Four pillars hang a motor plate under the deck of a small elevator. The plate carries the lifting screw's bearings and its motor.

- The pillars stand on a 90 mm square round the screw's axis.
- Deck underside to motor plate: 335 mm, equal at all four so that the screw stands upright.
- The deck is 10 mm thick with 6.6 mm countersunk holes. The motor plate is 20 mm thick with plain 6.6 mm holes.
- A crosshead 56 mm wide, centred on the axis, travels up and down between the two pairs.
- The drive pulls or pushes with up to 1.2 kN in all, and the motor's 1.2 N m tries to twist the plate.
- Clean, dry air.
- Yearly need: 48.

What matters here is equal length and stiffness; strength comes easily. I take 20 mm drawn 6061 bar, which needs no work on its outside, face both ends on the lathe to 335 mm and tap them.

Each pillar carries 1,200 / 4 = 300 N. At the threaded end about 286 mm² remain, so the stress is 1 MPa.

The motor's torque puts 1,200 / (4 × 63.6) = 4.7 N sideways on each. With both ends held, a bar this size yields 1 mm for 12 × 69,000 × 7,854 / 335³ = 173 N, so the plate's corners shift only 0.03 mm.

The crosshead's side runs 28 mm from the axis and the pillar's surface lies at 35 mm, which leaves 7 mm.

M6 threads 15 mm deep take screws that enter 10 mm at either end, so none can bottom before it clamps. Both ends are alike, and a pillar can be fitted either way up.

CAD program (OpenSCAD, mm):

```openscad
// Pillar.

$fn = 96;

PITCH = 1;  // M6 coarse
DRILL_POINT = tan(20) / 2;

TUBE = 50;
SILL_Z = 675;
SILL_TOP = SILL_Z + TUBE / 2;
PLATE_T = 20;
MOTOR_PLATE_Z = 345;

eps = 0.01;

// A blind thread, upward from z = 0. Its core hole runs on for two pitches.
module tap(d, depth, pitch = PITCH) {
    core = d - pitch;
    end = depth + 2 * pitch;
    rotate_extrude()
        polygon([
            [0, -eps],
            [d / 2, -eps],
            [d / 2, depth],
            [core / 2, depth],
            [core / 2, end],
            [0, end + DRILL_POINT * core]
        ]);
}

module rod(d, length, size = 0.5) {
    rotate_extrude()
        polygon([
            [0, 0],
            [d / 2 - size, 0],
            [d / 2, size],
            [d / 2, length - size],
            [d / 2 - size, length],
            [0, length]
        ]);
}

module tapped_rod(d, length, thread) {
    difference() {
        rod(d, length);
        tap(thread, 2.5 * thread);
        translate([0, 0, length])
            mirror([0, 0, 1])
                tap(thread, 2.5 * thread);
    }
}

module pillar() {
    tapped_rod(20, SILL_TOP - MOTOR_PLATE_Z - PLATE_T, 6);
}

pillar();
```
